- Outer shell below a robot's bin opening, on the guest's side. Radii are from the robot's axis, heights from the floor.
- It spans from a light ring at 218 (radius 243) to the sill at 589, and meets the rear shell at both flanks: radius 215 above 520, flaring to 243 at the foot. That shell's 4 mm tongue laps inside the seam up to 452.
- A door of 202 radius turns behind it, above 472.
- Flank straps: flat faces at 210.8, M3 threads 9 mm from the seam at 530 and 572.
- Trim strips, 36 wide, cover the flank seams from 400 up. Their 10 mm grommets stand 1.2 mm out of the straps, on the seam at 465 and 551.
- A gutter under the door's slot, from 443 to 465, catches drips between radii 185 and 205; its rim reaches 207.
- Front tab, 66 wide: a flat face at 200, height 406, with M4 threads 24 either side of the middle and trim grommets 10 either side.
- A 2 mm trim, 152 wide, covers them from 384 to 426.
- Knees and trolleys knock it; drinks drip on it. 3,000 a year.

The door passes close behind, so nothing bulky may stand inside above 472. I keep the 3 mm wall bare there, except at the sill's edge and for flat pads at the flanks, where countersunk M3 screws reach the straps. Lower down, two 9 mm bosses rest on the front tab, so a knee's push goes into the frame. Their M4 screws lie in a 2 mm pocket under the trim.

At the sill a lip reaches in to radius 204, 2 mm from the door. It narrows the slot for fingers, and a spill falls from its edge into the gutter. But its underside, tapered for the mould, drops about 0.3 mm from the edge back to the wall, so under a bare lip slow drips would creep there and run down inside, past the gutter. A drip edge moulded under the lip would catch on the mould's core, so I have one glued on before the shell is mounted: a rubber strip of triangular section, 2 mm wide, 2 mm deep and 285 long, its upright face flush with the lip's edge. Its point sheds drips at radius 204, inside the gutter's 205; a square strip would let them hang back to 206, over the rim.

ABS takes knocks and cleaning, and the volume pays for a mould. The half shell is drawn straight out toward the guest. The flank screws' holes lie across that direction, so they are drilled afterwards and the mould needs no slides for them. Behind each seam the wall is thinned to 1.6 mm for the rear shell's tongue.

The model, in CadQuery:

```python
"""Apron shell."""

import math
import cadquery as cq

WALL = 3
SEAM = 0.3  # gap between two shells
DRAFT = math.tan(math.radians(1))
RING_Z = 196
RING_TOP = 218
LAP, LAP_TOP = 4, 452  # the rear shell's tongue behind this one
BODY_R, WAIST_Z, FLARE_R = 215, 520, 1640  # a cylinder above the waist, an arc below
SILL_Z, SILL_GAP, SILL_HALF = 589, 2, 40  # the lip ends this near the door, out to this many degrees either side of the middle
APRON_R = 211
SCOOP_Y, SCOOP = 130, ((385, 268), (358, 320), (341, 380), (327.5, 480), (320.5, 600))  # the band round the apron: its axis, and r, z
CRESCENT_X, CRESCENT_Z = 76, (384, 424)
CRESCENT_T = 2
DOOR_R = 202
STRAP_X, STRAP_Y, STRAP_SCREWS = 210.8, 9, (530, 572, 615, 715)
TAB_Y, TAB_X, TAB_Z = 200, 24, 406
STRIP_PEGS, CRESCENT_PEG_X = (465, 551, 690), 10
TRIM_NOTCH = 12
CLEAR = {3: 3.4, 4: 4.5, 5: 5.5, 6: 6.6}
SUNK_HEAD = 2.24  # ISO 10642 head, in diameters
FAR = 400  # beyond every shell


def countersink(at, way, d, depth):
    """The hole of a countersunk screw whose head's top lies at at."""
    head, hole = SUNK_HEAD * d / 2, CLEAR[d] / 2
    up = cq.Vector(0, 0, 1)
    plane = cq.Plane(origin=at, xDir=cq.Vector(*way).cross(up), normal=up)  # its y runs along way
    return (
        cq.Workplane(plane)
        .polyline([(0, -2.5), (head + 1, -2.5), (head + 1, -1), (hole, head - hole), (hole, depth), (0, depth)])
        .close()
        .revolve(360, (0, 0, 0), (0, 1, 0))
    )


def body_r(z):
    return BODY_R + FLARE_R - math.sqrt(FLARE_R ** 2 - max(WAIST_Z - z, 0) ** 2)


def body_form(inset):
    foot, belly = RING_Z, (RING_Z + WAIST_Z) / 2
    return (
        cq.Workplane("YZ")
        .moveTo(0, foot)
        .lineTo(body_r(foot) - inset, foot)
        .threePointArc((body_r(belly) - inset, belly), (BODY_R - inset, WAIST_Z))
        .lineTo(BODY_R - inset, 1000)
        .lineTo(0, 1000)
        .close()
        .revolve(360, (0, 0, 0), (0, 1, 0))
    )


def drum(r):
    return cq.Workplane("YZ").rect(r, 1000, centered=False).revolve(360, (0, 0, 0), (0, 1, 0))


def crescent(more):
    x, (low, high) = CRESCENT_X + more, CRESCENT_Z
    return (
        cq.Workplane("XZ")
        .moveTo(x, high - 11 - more / 2)
        .threePointArc((x - 2, high - 4 + more / 2), (x - 11, high + more))
        .threePointArc((0, high + 2 + more), (11 - x, high + more))
        .threePointArc((2 - x, high - 4 + more / 2), (-x, high - 11 - more / 2))
        .threePointArc((0, low - more), (x, high - 11 - more / 2))
        .close()
        .extrude(FAR)
    )


def apron_form(inset):
    rows = [(r - inset, z) for r, z in SCOOP]
    scoop = (
        cq.Workplane("YZ", origin=(0, SCOOP_Y, 0))
        .moveTo(0, RING_Z)
        .lineTo(rows[0][0], RING_Z)
        .lineTo(*rows[0])
        .threePointArc(rows[1], rows[2])
        .threePointArc(rows[3], rows[4])
        .lineTo(0, rows[4][1])
        .close()
        .revolve(360, (0, 0, 0), (0, 1, 0))
    )
    return (
        body_form(inset)
        .intersect(scoop.union(drum(APRON_R - inset)))
        .cut(crescent(inset).cut(drum(APRON_R - CRESCENT_T - inset)))
    )


def strap_pads(heights):
    """Flat seats inside a shell's edge for the seam straps."""
    x = (STRAP_X + BODY_R - 2) / 2
    return (
        cq.Workplane("XY")
        .pushPoints([(f * x, -24, z) for f in (1, -1) for z in heights])
        .box(BODY_R - 2 - STRAP_X, 24 - SEAM / 2, 14, centered=(True, False, True))
    )


def seam_notches():
    """Room in the shells' edges for the flank strips' grommets."""
    return (
        cq.Workplane("YZ", origin=(-FAR, 0, 0))
        .pushPoints([(0, z) for z in STRIP_PEGS])
        .circle(TRIM_NOTCH / 2)
        .extrude(2 * FAR)
    )


def seam_lap(play):
    """The inner half of the wall along the lower side seams."""
    band = cq.Workplane("XY", origin=(0, -LAP - play, RING_TOP + SEAM - play)).box(
        2 * FAR, LAP + play + SEAM, LAP_TOP - RING_TOP - SEAM + 2 * play, centered=(True, False, False)
    )
    return body_form(1.9 - play).intersect(band)


def sill_lip(root, tip, half=SILL_HALF):
    """It narrows the door's slot, and what runs over it drips into the gutter."""
    return (
        cq.Workplane("XZ")
        .polyline([(root, SILL_Z), (tip, SILL_Z - 0.3), (tip, SILL_Z - WALL + 0.3), (root, SILL_Z - WALL)])
        .close()
        .revolve(2 * half, (0, 0, 0), (0, 1, 0))
        .rotate((0, 0, 0), (0, 0, 1), -90 - half)
    )


extent = cq.Workplane("XY", origin=(0, -FAR - SEAM / 2, RING_TOP + SEAM)).box(
    2 * FAR, FAR, SILL_Z - RING_TOP - SEAM, centered=(True, False, False)
)
crescent_holes = (
    cq.Workplane("XZ", origin=(0, -TAB_Y, 0))
    .pushPoints([(s * CRESCENT_PEG_X, TAB_Z) for s in (1, -1)])
    .circle(CLEAR[6] / 2)
    .extrude(15)
)

shell = (
    apron_form(0)
    .cut(apron_form(WALL))
    .intersect(extent)
    .cut(seam_lap(SEAM))
    .cut(seam_notches())
    .cut(crescent_holes)
    .union(sill_lip(APRON_R - WALL + 0.5, DOOR_R + SILL_GAP))  # a rubber drip strip, not drawn, is glued under the lip
    .union(strap_pads(STRAP_SCREWS[:2]))
)

# bosses and holes of the apron screws
screw_y = math.sqrt((APRON_R - CRESCENT_T) ** 2 - TAB_X ** 2) - 0.8
for s in (1, -1):
    boss = cq.Solid.makeCone(
        4.5, 4.5 + DRAFT * 5.8, 5.8, cq.Vector(s * TAB_X, -TAB_Y, TAB_Z), cq.Vector(0, -1, 0)
    )
    shell = shell.union(cq.Workplane(obj=boss))
    shell = shell.cut(countersink((s * TAB_X, -screw_y, TAB_Z), (0, 1, 0), 4, 8))

# holes of the strap screws
for f in (1, -1):
    for z in STRAP_SCREWS[:2]:
        shell = shell.cut(countersink((f * (BODY_R - 0.5), -STRAP_Y, z), (-f, 0, 0), 3, 6))

result = shell
```
